- Carries a drone's two battery packs between its legs. Datum: centre of the tray's top face, as fitted.
- Four leg clamps: outer faces at y = ±81, M3 bolts along y at x = ±120, 15 mm below the top face. The legs pass beyond x = ±140.
- On top sits a pack holder, 184 × 220 mm, with four M3 studs pointing down at (±60, ±50). With packs it weighs 5.3 kg.
- One 25 mm strap goes round packs and tray, down at x = ±95.
- Leads up to 4.4 mm thick, in grommets for 8 mm holes, pass at (113, ±35) and (−115, −35).
- Electronics underneath reach to 10 mm below the top face; their leads are reached from the side.
- Full thrust loads it at 4.2 g, when the drone flies without its payload.
- Outdoors, 500 a year.

Only 10 mm lie between the packs' level and the electronics, so the tray needs a thin floor and must get its stiffness from its sides. It is a U of 2 mm sheet, laser-cut, bent twice and fitted with its flanges down.

The bolts sit 15 mm down, but full-depth flanges would close off the leads below. So the flanges are 12 mm deep, and only 16 mm long ears at the ends reach down to 22 mm for the bolts.

Slots of 4 × 29 mm pass the strap. Two openings of 30 × 110 mm leave 56 mm of floor beside them. There the packs' 52 N bend the section with 1.84 N·m: 12 MPa at rest and 51 MPa at 4.2 g, against a yield near 190 MPa. Holes of 3.4 mm take the studs.

CAD program (build123d, mm):

```python
"""Upper tray. Drawn as it is bent, flanges up; it is fitted the other way round."""

import math
from build123d import *

M3_HOLE = 3.4
LEAD_PORT_D = 8
LEG_Y = 67
CLAMP_HALF = 14
TRAY_T, TRAY_HALF, TRAY_BOLT_X = 2, LEG_Y + CLAMP_HALF, 120
UPPER_Z, UPPER_L, UPPER_FLANGE, UPPER_EAR, UPPER_EAR_L, UPPER_BOLT = 291, 256, 12, 22, 16, 276
BIN_W = 184
BIN_SCREWS = [(x, y) for x in (-60, 60) for y in (-50, 50)]
STRAP_W = 25
STRAP_T = 1.5
STRAP_X = BIN_W / 2 + 2
TRAY_PORTS = [(113, 35), (113, -35), (-115, -35)]
UP = (Align.CENTER, Align.CENTER, Align.MIN)
Y = Vector(0, 1, 0)
Z = Vector(0, 0, 1)
CUT = Mode.SUBTRACT


def slope(degrees):
    return math.tan(math.radians(degrees))


def at(point, way=Z):
    """A place at point whose Z looks along way."""
    return Plane(Vector(point), z_dir=way).location


def oblong(plane, x0, y0, x1, y1, radius=0):
    with BuildSketch(plane) as sketch, Locations(((x0 + x1) / 2, (y0 + y1) / 2)):
        RectangleRounded(abs(x1 - x0), abs(y1 - y0), radius) if radius else Rectangle(abs(x1 - x0), abs(y1 - y0))
    return sketch.sketch


def peg(start, way, d, length, draft=0, mode=Mode.ADD):
    """A round boss or hole from start along way; draft narrows it."""
    with Locations(at(start, way)):
        if draft:
            Cone(d / 2, d / 2 - length * slope(draft), length, align=UP, mode=mode)
        else:
            Cylinder(d / 2, length, align=UP, mode=mode)


def channel(plane, half, height, t):
    """Section of a U of sheet, 2 x half wide outside, with its floor on the plane's X axis and bends of radius t inside."""
    with BuildSketch(plane) as section:
        with Locations((0, height)):
            RectangleRounded(2 * half, 2 * height, 2 * t)
            RectangleRounded(2 * (half - t), 2 * (height - t), t, mode=CUT)
        with Locations((0, 0)):
            Rectangle(2 * half + 2, height, align=(Align.CENTER, Align.MIN), mode=Mode.INTERSECT)
    return section.sketch


UPPER_SLOTS = [(side * (STRAP_X + STRAP_T / 2), 0, 4, STRAP_W + 4) for side in (-1, 1)] + [(x, 0, 30, 110) for x in (-24, 24)]  # x, y, width, length

with BuildPart() as tray:
    extrude(channel(Plane.YZ, TRAY_HALF + TRAY_T, UPPER_EAR, TRAY_T), UPPER_L / 2, both=True)
    fillet(tray.edges().filter_by(Axis.Y).group_by(Axis.Z)[-1], 4)
    extrude(oblong(Plane.XZ, UPPER_EAR_L - UPPER_L / 2, UPPER_FLANGE, UPPER_L / 2 - UPPER_EAR_L, UPPER_EAR + 10, 4), TRAY_HALF + 5, both=True, mode=CUT)
    with BuildSketch():
        for x, y, width, length in UPPER_SLOTS:
            with Locations((x, y)):
                SlotOverall(length, width, rotation=90)
        with Locations(*BIN_SCREWS):
            Circle(M3_HOLE / 2)
        with Locations(*[(x, -y) for x, y in TRAY_PORTS]):
            Circle(LEAD_PORT_D / 2)
    extrude(amount=TRAY_T, mode=CUT)
    for x in (-TRAY_BOLT_X, TRAY_BOLT_X):
        peg((x, -TRAY_HALF - 5, UPPER_Z - UPPER_BOLT), Y, M3_HOLE + 0.2, 2 * TRAY_HALF + 10, mode=CUT)

result = tray.part
```
